Two flat side plates, 22 mm apart, carry each folding leg of a drone. Coordinates are x outward from the hub's centre and y up from the arms' plane. M2.5 screws fix the plate at (103.5, −8.1) and (70, −16.6). The leg turns on a 3.15 mm shoulder at (90, −27.6). Lowered, it points down and 17.5 degrees outward, and a 3 mm cross pin at (100.5, −61.0), up to 3.5 mm wide, must come to rest against the plate; the leg folds outward. The catch's two posts take M2.5 screws at (82.1, −65.7) and (89.7, −63.3). In a bad landing the catch pulls the first post outward with 243 N, square to the leg. Keep clear of the hub's plate (underside y = −12.6, rim x = 99.5) and of a bar at x = 94.5 to 99.5, down to −15.6. No carbon fibre, please. 8,000 a year.

The plate ties six points together in one plane, so it is routed from flat sheet: 1.6 mm phenolic laminate.

The pin's stop is a round seat, 4 mm across, cut into the outer edge. It takes the widest pin, and is open outward, where the leg leaves. Its floor touches a 3 mm pin in its true position.

The landing load bends the waist between the pivot and the catch. About 5.4 N m on a section 19 mm wide and 1.6 mm thick gives 56 MPa. Corners raise that, by estimate to 77 of about 100 MPa, so those at the waist are blended with 12 mm radii; the outline's other corners have 1.2, and the mouth of the pin's seat 0.5. This needs a test.

The top edge runs 0.2 mm under the hub's plate, dips round the bar in a notch 6.6 mm wide, and rises outside the rim to the outer screw. The pivot hole is 3.2 mm, the screw holes 2.7.

CAD program (CadQuery, mm):

```python
"""Cheek. Side plate of a leg bracket; x as in the frame, y is the height over the arms' plane."""

import cadquery as cq

SHEET = 1.6
M25_CLEAR = 2.7
LEAD_IN = 0.5
ROUTED_R = 1.2  # corners of the routed plates
GAP = 22  # between the main plates, and between the cheeks of a leg
SKIN = GAP / 2 + SHEET  # from the arms' plane to the outside of a main plate
LEG_X, SPLAY = 90, 17.5
PIVOT_HOLE = 3.2
POST_X = 70
CLAMP_X = (43, 97)
CLAMP_T = 5
LUG_H = 5.8
LUG_HOLE = 4
BAR_T = 3
SLEEVE_W = 22
LEG_DROP = SKIN + BAR_T + 1 + SLEEVE_W / 2  # the folded leg's sleeve clears the nut bar
CROSS_BAR_AF = 8
CHEEK_EDGE = [(65.5, -12.8), (93.6, -12.8), (93.6, -16.2), (100.2, -16.2), (100.2, -6.5), (102, -4.7), (105.5, -4.7), (110, -15), (108, -23),
              (101, -32), (99, -44), (98, -54.5), (101.5, -65.5), (98, -69), (90, -70.5), (82, -74), (77.5, -71.5), (76.5, -65), (82.5, -46), (78, -32), (65.5, -19)]
CHEEK_WAIST, CHEEK_BLEND = (-50, -30), 12  # between these heights a landing bends the cheek most, and its corners are blended
LEG_PIN_X = 35
LEG_PIN_D = 3
LEG_PIN_FREE = 3.5  # ISO 8752: where no hole closes it, the pin is up to so wide
LEG_PIN_SEAT = LEG_PIN_FREE + 0.5
CATCH_REACH, CATCH_PAST = 19, 1  # the pin lies past the catch's centre, so that the load draws the claws shut
CATCH_STOP = 8
LUG_SCREW = (CLAMP_X[1] + CLAMP_T / 2 + LUG_HOLE, -(GAP - LUG_H) / 2)
CROSS_BAR = (POST_X, -SKIN - CROSS_BAR_AF / 2)
CATCH_PIVOT = (LEG_PIN_X - CATCH_PAST, -CATCH_REACH)  # from the leg's pivot
CATCH_POSTS = [(0, 0), (0, CATCH_STOP)]


def plan(place, x=0, y=0):
    return (place * cq.Location((x, y, 0))).toTuple()[0][:2]


def in_waist(edge):
    return CHEEK_WAIST[0] <= edge.Center().y <= CHEEK_WAIST[1]


pivot = cq.Location((LEG_X, -LEG_DROP, 0), (0, 0, 1), SPLAY - 90)
pin = cq.Vector(*plan(pivot, LEG_PIN_X))
pin_seat = (
    cq.Workplane("XY")
    .center(*plan(pivot, LEG_PIN_X, (LEG_PIN_SEAT - LEG_PIN_D) / 2))
    .circle(LEG_PIN_SEAT / 2)
    .extrude(SHEET)
)
catch_posts = [plan(pivot, CATCH_PIVOT[0] + x, CATCH_PIVOT[1] + y) for x, y in CATCH_POSTS]

cheek = (
    cq.Workplane("XY")
    .polyline(CHEEK_EDGE)
    .close()
    .extrude(SHEET)
    .edges("|Z")
    .filter(lambda e: not in_waist(e))
    .fillet(ROUTED_R)
    .edges("|Z")
    .filter(in_waist)
    .fillet(CHEEK_BLEND)
    .cut(pin_seat)
)
cheek = cheek.edges("|Z").sort(lambda e: (e.Center() - pin).Length)[:2].fillet(LEAD_IN)
cheek = (
    cheek.faces(">Z")
    .workplane(origin=(0, 0, 0))
    .pushPoints([LUG_SCREW, CROSS_BAR] + catch_posts)
    .hole(M25_CLEAR)
    .pushPoints([plan(pivot)])
    .hole(PIVOT_HOLE)
)

result = cheek
```
